- Job: closes the centre of a small quadcopter from below, ties four arms together and stops the battery from sliding.
- Datum: the vertical centre line and the arms' underside; x runs along the battery.
- Arms: four on the diagonals, roots 23 mm wide from radius 45. Two M2.5 screws come down through each at radius 53, 6.5 mm either side of its middle. They must tighten from above alone.
- Ribs: upright, 1.5 mm thick, on the diagonals from radius 41 outward. They slide in from outside with the arms.
- Battery: 105 × 34 × 24 mm, from x = −56.5 to 48.5, its top 3 mm below the datum, with 2 mm of foam at its top and right end. A 12 mm strap passes over this part and pulls the pack toward +x.
- Room: 31 mm below the datum.
- Loads: 445 N mm from each arm; 15 N from the battery in a hard stop.
- Indoors; 10 a year.

One piece can do both jobs if the battery's stop is bent from the plate. That decides the material: 1 mm 5052-H32 takes a 1 mm inside radius, where 7075-T6 would crack. It is also soft enough for pressed-in nuts, so eight 4.2 mm holes take M2.5 clinch nuts and no spanner is needed.

The stop is 18 mm wide, with its face at x = 50.5, the battery's end plus the foam. It reaches 20 mm below the plate. With 15 N about 11 mm down, it sees 15 × 11 / 3 = 55 MPa, well under the alloy's yield of about 190.

Two 56 × 22 mm windows save mass and leave an 18 mm bridge between them for the 12 mm strap. Slots 1.7 mm wide run in to radius 40.8 for the ribs. They are open at the outer end, with 1 mm chamfers, so an arm and its rib can slide in together. The blank is laser-cut, bent once, tumbled and anodised.

The part in CadQuery (millimetres):

```python
"""Lower core plate. Its tongue is bent down as the stop against which the strap pulls the battery.

z = 0 is the plate's lower face, 1 mm below the arms' underside.
"""

import cadquery as cq

ARM_ANGLES = (45, 135, 225, 315)  # back right, back left, front left, front right
LEAD_IN = 0.5  # half the chamfer at the mouth of each slot
ROOT_W = 23
ROOT_SCREW_R, ROOT_SCREW_Y = 53, 6.5
CORE_PLATE_T, CORE_SIDE, CORE_EAR_R = 1, 80, 60
STRAP_BRIDGE, BAY_WINDOW = 18, (56, 22)
STOP_H, STOP_BEND_R, STOP_CORNER = 20, 1, 2  # the battery's end stop
CLINCH_HOLE_D = 4.2
RIB_T = 1.5
SLOT_PLAY = 0.2
RIB_INNER_R = 41
BATTERY = (105, 34, 24)
BATTERY_X = -4
STOP_PAD = (16, 16, 2)
STOP_X = BATTERY_X + BATTERY[0] / 2 + STOP_PAD[2]


def core_plate(screw_hole):
    plate = cq.Workplane("XY").rect(CORE_SIDE, CORE_SIDE).extrude(CORE_PLATE_T)
    ear = cq.Workplane("XY").rect(2 * CORE_EAR_R, ROOT_W).extrude(CORE_PLATE_T)
    for angle in ARM_ANGLES[:2]:
        plate = plate.union(ear.rotate((0, 0, 0), (0, 0, 1), angle))
    plate = plate.edges("|Z").fillet(3)

    # a slot with its chamfered mouth, and the two screw holes beside it
    start = RIB_INNER_R - SLOT_PLAY
    half = (RIB_T + SLOT_PLAY) / 2
    lead = 2 * LEAD_IN
    cutter = (
        cq.Workplane("XY")
        .polyline([
            (start, -half),
            (CORE_EAR_R - lead, -half),
            (CORE_EAR_R + lead, -half - 2 * lead),
            (CORE_EAR_R + lead, half + 2 * lead),
            (CORE_EAR_R - lead, half),
            (start, half),
        ])
        .close()
        .extrude(CORE_PLATE_T)
    )
    holes = (
        cq.Workplane("XY")
        .pushPoints([(ROOT_SCREW_R, -ROOT_SCREW_Y), (ROOT_SCREW_R, ROOT_SCREW_Y)])
        .circle(screw_hole / 2)
        .extrude(CORE_PLATE_T)
    )
    for angle in ARM_ANGLES:
        plate = plate.cut(cutter.rotate((0, 0, 0), (0, 0, 1), angle))
        plate = plate.cut(holes.rotate((0, 0, 0), (0, 0, 1), angle))
    return plate


bend = STOP_X - STOP_BEND_R

# the tongue for the battery's stop, bent down at its end
tongue = (
    cq.Workplane("XZ")
    .moveTo(0, 0)
    .lineTo(bend, 0)
    .tangentArcPoint((STOP_X, -STOP_BEND_R), relative=False)
    .lineTo(STOP_X, -STOP_H)
    .lineTo(STOP_X + CORE_PLATE_T, -STOP_H)
    .lineTo(STOP_X + CORE_PLATE_T, -STOP_BEND_R)
    .tangentArcPoint((bend, CORE_PLATE_T), relative=False)
    .lineTo(0, CORE_PLATE_T)
    .close()
    .extrude(STRAP_BRIDGE / 2, both=True)
    .faces("<Z")
    .edges("|X")
    .fillet(STOP_CORNER)
)

windows = (
    cq.Workplane("XY")
    .pushPoints([(0, side * (STRAP_BRIDGE + BAY_WINDOW[1]) / 2) for side in (-1, 1)])
    .rect(*BAY_WINDOW)
    .extrude(CORE_PLATE_T)
    .edges("|Z")
    .fillet(6)
)

result = (
    core_plate(CLINCH_HOLE_D)
    .union(tongue)
    .edges("|Z")
    .filter(lambda e: abs(e.Center().x - CORE_SIDE / 2) < 0.01 and abs(e.Center().y) < STRAP_BRIDGE)
    .fillet(3)
    .cut(windows)
)
```
